A winch in a closed box pulls a webbing belt, 30 x 1 mm, in and out all day. This part leads the belt from the wet drum housing to the outside and keeps water out of the rest of the box. Measure x from the box's middle, y up from its lower edge and z out from its back.

- The drum housing's flat wall is at y 30 in the middle. It leans by 1 degree, from y 29.5 at x -24 to 30.4 at x 24. Its window is 36 wide, from z 39.5 to 50.5.
- The cover's skirt lies between y 1.7 and 3.7 at its foot, z 32, and from there leans inward by 3 degrees. Its cutout is 38.8 wide, narrowing to 38.2, open toward the back, and ends at z 44.9.
- A 2 mm foam seal, squeezed to 1.4, lies at the housing's wall and another inside the skirt. A third closes the cutout from below: it lies on the base's rim from y 1.6 to 6.1, on a seat that falls from z 30.9 to 30.6, and this part presses on it.
- A base cradle has ears 48.4 apart at y 23 and a floor at z 31.4.
- The belt's sewn end, two layers thick, must pass. The steel ring on its other end, 46 wide, must not: it may be drawn against this part with 250 N.
- Wet, gritty webbing at up to 0.55 m/s. Outside the box it slants toward the back, by 8 degrees when the wearer stands and by 16 in a 50 degree stoop.
- Yearly need: 1,000.

Webbing wears quickest on a sharp or rough edge, so the exit decides this part. I mould it in acetal, which is slippery and hardly swells in water. The slot is 32.4 x 5.4 mm at its narrowest: 1.2 mm to spare on each side of the belt, and room for its doubled end. It flares by 14 degrees both ways from a lip rounded to 6 mm, so the belt bends over no corner while the wearer stands. In a deep stoop it leaves at 16 degrees, 2 more than the flare, and bends over the slot's outer edge too, so that edge is rounded to 1.5 mm.

Behind the lip the part is a duct with 2 mm walls. It grows from 46 x 16 mm at the skirt to 48 x 22 mm at the housing and so frames the whole window. That taper also lets the core out. Each end face stops 1.4 mm short of its neighbour, which sets the squeeze of the foam.

A neck of 38 x 12.8 mm sits in the cover's cutout and traps the guide without screws. The ring can't enter a slot 32.4 mm wide, so it stops here, and the duct's walls pass the 250 N to the drum housing. Foam alone can't take it between them. On 254 mm² of end face the pull makes 1 MPa, which crushes soft foam nearly flat: the guide would slide in by about 1 mm, and the seal at the skirt, squeezed by only 0.6 mm, would open. So each side wall has three ribs on its inside, at z 36.5, 40 and 43.5, 1.2 mm thick at their tips. They start at the duct's front wall, so that the core still comes out, run 1.4 mm past the end face and bear on the housing 19 to 21 mm from the middle, between window and foam. The six ribs carry the 250 N on 14.4 mm², at 17 MPa, about a third of what the housing's PC-ABS bears. To go in, the guide is held a good 2 mm off the housing until its ribs are past the near side of the foam there, and is then pushed home.

The part in CadQuery (millimetres):

```python
"""Belt guide. Here x is the brief's x, y is the brief's z, and z is the brief's y reversed, so that it points out of the slot."""

import math
import cadquery as cq

COVER_WALL = 2
SKIRT_DRAFT = 3
LIP = 1.3
LIP_PLAY = 0.4
GASKET_T = 2
GASKET_SQUEEZE = 0.6
DRAFT, ROOT = 1, 0.6  # ROOT: the radius round the inside of the duct's end wall
DRUM_Y = 54
FRAME_FACE = -26
HOOD_R = 24.5
HOOD_WALL = 2
EXIT_Y, EXIT_Z, EXIT_R, EXIT_SLOT, EXIT_NECK = 4.5, 41, 6, (32, 5), (38, 12.8)  # the rounded lip on which the belt runs; the slot and the guide's neck
EXIT_EDGE = 1.5  # the radius of the slot's outer edge, over which the belt bends in a deep stoop
RIBS, RIB_IN, RIB_TIP = (36.5, 40, 43.5), 19, (2, 1.2)  # places up the side walls; from the middle to the tips; the tips' width and thickness


def sin(angle):
    return math.sin(math.radians(angle))


def cos(angle):
    return math.cos(math.radians(angle))


def tan(angle):
    return math.tan(math.radians(angle))


def oblong(width, height, radius, x=0, y=0):
    return width, height, radius, x, y


def inset(outline, depth, least=0.5):
    """The oblong that lies depth inside this one."""
    width, height, radius, x, y = outline
    return oblong(width - 2 * depth, height - 2 * depth, max(radius - depth, least) if radius else 0, x, y)


def rounded(workplane, outline):
    """The wire of an oblong on a workplane."""
    width, height, r, x, y = outline
    u, v = width / 2, height / 2
    middle = workplane.center(x, y)
    if not r:
        return middle.rect(width, height).val()
    return (
        middle.moveTo(u, r - v)
        .lineTo(u, v - r)
        .tangentArcPoint((-r, r))
        .lineTo(r - u, v)
        .tangentArcPoint((-r, -r))
        .lineTo(-u, r - v)
        .tangentArcPoint((r, -r))
        .lineTo(u - r, -v)
        .tangentArcPoint((r, r))
        .wire()
        .val()
    )


def level(z):
    return cq.Workplane("XY", origin=(0, 0, z))


def tapered(*sections):
    """A solid with straight flanks through outlines, each given as (workplane, oblong)."""
    return cq.Solid.makeLoft([rounded(workplane, outline) for workplane, outline in sections], True)


def drafted(outline, start, end, angle=DRAFT):
    """An outline drawn from z = start to end, narrowing on the way."""
    return tapered((level(start), outline), (level(end), inset(outline, abs(end - start) * tan(angle))))


SKIRT_IN = LIP + LIP_PLAY
SEATED = GASKET_T - GASKET_SQUEEZE
EXIT_MIDDLE = EXIT_Z - EXIT_SLOT[1] / 2
DUCT_LOW, DUCT_SIZE, MOUTH_SIZE = EXIT_MIDDLE - EXIT_NECK[1] / 2 - 0.1, (46, 16), (48, 22)
HOOD_FLAT = DRUM_Y - HOOD_R - FRAME_FACE * tan(DRAFT)  # at x = 0
MOUTH = cq.Workplane(cq.Plane((0, 0, SEATED - HOOD_FLAT), (cos(DRAFT), 0, -sin(DRAFT)), (sin(DRAFT), 0, cos(DRAFT))))
DUCT_FRONT = cq.Workplane(
    cq.Plane((0, 0, DUCT_LOW * tan(SKIRT_DRAFT) - SKIRT_IN - COVER_WALL - SEATED), (1, 0, 0), (0, sin(SKIRT_DRAFT), cos(SKIRT_DRAFT)))
)
NECK_ROOT, EXIT_FLARE = SKIRT_IN + COVER_WALL + SEATED + 1, 14


def mouth(wall):
    return oblong(MOUTH_SIZE[0] - 2 * wall, MOUTH_SIZE[1] - 2 * wall, max(4 - wall, 1), 0, DUCT_LOW - 0.5 + MOUTH_SIZE[1] / 2)


def duct(wall):
    """Inside the shell the belt guide is a duct between two foam seals, from the cover's skirt to the drum's hood. Its z points out of the slot."""
    front = inset(oblong(*DUCT_SIZE, 3, 0, DUCT_LOW + DUCT_SIZE[1] / 2), wall)
    return cq.Workplane(obj=tapered((DUCT_FRONT.workplane(offset=-wall), front), (MOUTH, mouth(wall))))


def throat():
    """The slot, which flares both ways from its rounded lip."""
    flare = lambda y: abs(y - EXIT_Y) * tan(EXIT_FLARE)
    slot = tapered(*((level(-y), inset(oblong(*EXIT_SLOT, 1, 0, EXIT_MIDDLE), -flare(y))) for y in (SKIRT_IN, EXIT_Y, NECK_ROOT + HOOD_WALL + ROOT)))
    return cq.Workplane(obj=slot).edges().filter(lambda edge: abs(edge.Center().z + EXIT_Y) < 0.01).fillet(EXIT_R)


def ribs(width):
    """Outlines of the three ribs on each side wall, this wide from their inner edge outward."""
    return [oblong(width, RIB_TIP[1], 0, side * (RIB_IN + width / 2), y) for side in (-1, 1) for y in RIBS]


def belt_guide_body():
    outside = level(-EXIT_Y).center(0, EXIT_MIDDLE).box(60, 30, EXIT_Y, centered=(True, True, False))
    body = (
        duct(0)
        .union(drafted(oblong(*EXIT_NECK, 0.6, 0, EXIT_MIDDLE), -NECK_ROOT, -SKIRT_IN))
        .cut(throat().intersect(outside))
    )
    body = body.newObject(body.faces(">Z").val().innerWires()[0].Edges()).fillet(EXIT_EDGE)
    for tip in ribs(RIB_TIP[0]):  # the ribs' tips pass inside the foam and bear on the housing
        body = body.union(drafted(tip, -SEATED, 1, -2).moved(MOUTH.plane.location))
    return body


def belt_guide_hollow():
    hollow = duct(HOOD_WALL).faces(">Z").edges().fillet(ROOT)
    for rib in ribs(4):  # each rib is a little stouter than its tip, and runs into the wall
        hollow = hollow.cut(drafted(inset(rib, -0.1), -HOOD_FLAT, -NECK_ROOT, -DRAFT / 2))
    return hollow.union(throat())


body = belt_guide_body()
hollow = belt_guide_hollow()

result = body.cut(hollow)
```
